This is the plate by which a layer gripper hangs from a robot, 300 a year, in a hall with sugar dust and splashes. From above comes a round foot of 150 mm with an 80 mm spigot 5 mm long, six M12 threads on a 125 mm circle (the first on the X axis) and a 10 mm locating pin 62.5 mm out on the Y axis; around it stand the frame's four upright plates, enclosing a square of 380 mm, and a valve block hangs below at X = 130 mm on two M5 screws 48 mm apart. About 300 kg hangs from it, which in a 1 g stop swings with some 950 N m, a cable and an air hose pass through the middle, and its mass comes off the robot's payload.

Welding to the frame and splashes decide for stainless 304, laser-cut from 12 mm plate to a 380 mm square, so that its edges meet the four uprights.

Position matters at the centre, and welding would pull it. The laser therefore leaves a 74 mm hole, and the 80 mm pilot, the pin's hole and the valve's threads are cut once the frame is welded. The pilot also lets hose and cable through.

Six clearance holes take M12 screws from below. In the 1 g stop the moment puts 2 × 950 / (6 × 0.0625) = 5.1 kN on the worst screw, far below an M12's preload.

Four round windows of 106 mm sit toward the corners, away from the ring of screws, and take out 3.4 kg of nearly 14. They leave 12 mm to the edges and a 144 mm wide cross in the middle. Four 8 mm holes hold the plate to the machine's table.

The part in CadQuery (millimetres):

```python
"""Deck. Z points up; z = 0 is the face of the robot's tool flange, 78 mm above the plate's top."""

import cadquery as cq

LEAD_IN = 1
CLEAR = {12: 13.5}

TOOL_RECESS = 80
TOOL_CIRCLE = 125
TOOL_DOWEL = [(0, TOOL_CIRCLE / 2)]
ADAPTER_HEIGHT = 78
DECK_PLATE = 12
DECK_SIDE = 380
FRAME_TOP = -ADAPTER_HEIGHT
VALVE_AT = (130, 0)

# Plate with the adapter's pilot and its lead-in
deck = (
    cq.Workplane("XY", origin=(0, 0, FRAME_TOP))
    .rect(DECK_SIDE, DECK_SIDE)
    .circle(TOOL_RECESS / 2)
    .extrude(-DECK_PLATE)
    .faces(">Z")
    .edges("%CIRCLE")
    .chamfer(LEAD_IN)
)

# Windows
deck = deck.rarray(250, 250, 2, 2).hole(106)

# Deck screws
deck = deck.polarArray(TOOL_CIRCLE / 2, 0, 360, 6).hole(CLEAR[12])

# Small through holes by which the plate is screwed to the machine's table
deck = deck.rarray(100, 300, 2, 2).hole(8)

# Dowel
deck = deck.pushPoints(TOOL_DOWEL).hole(10)

# Valve screws, M5 tapped through
deck = deck.pushPoints([(VALVE_AT[0], VALVE_AT[1] + y) for y in (-24, 24)]).hole(5)

result = deck
```
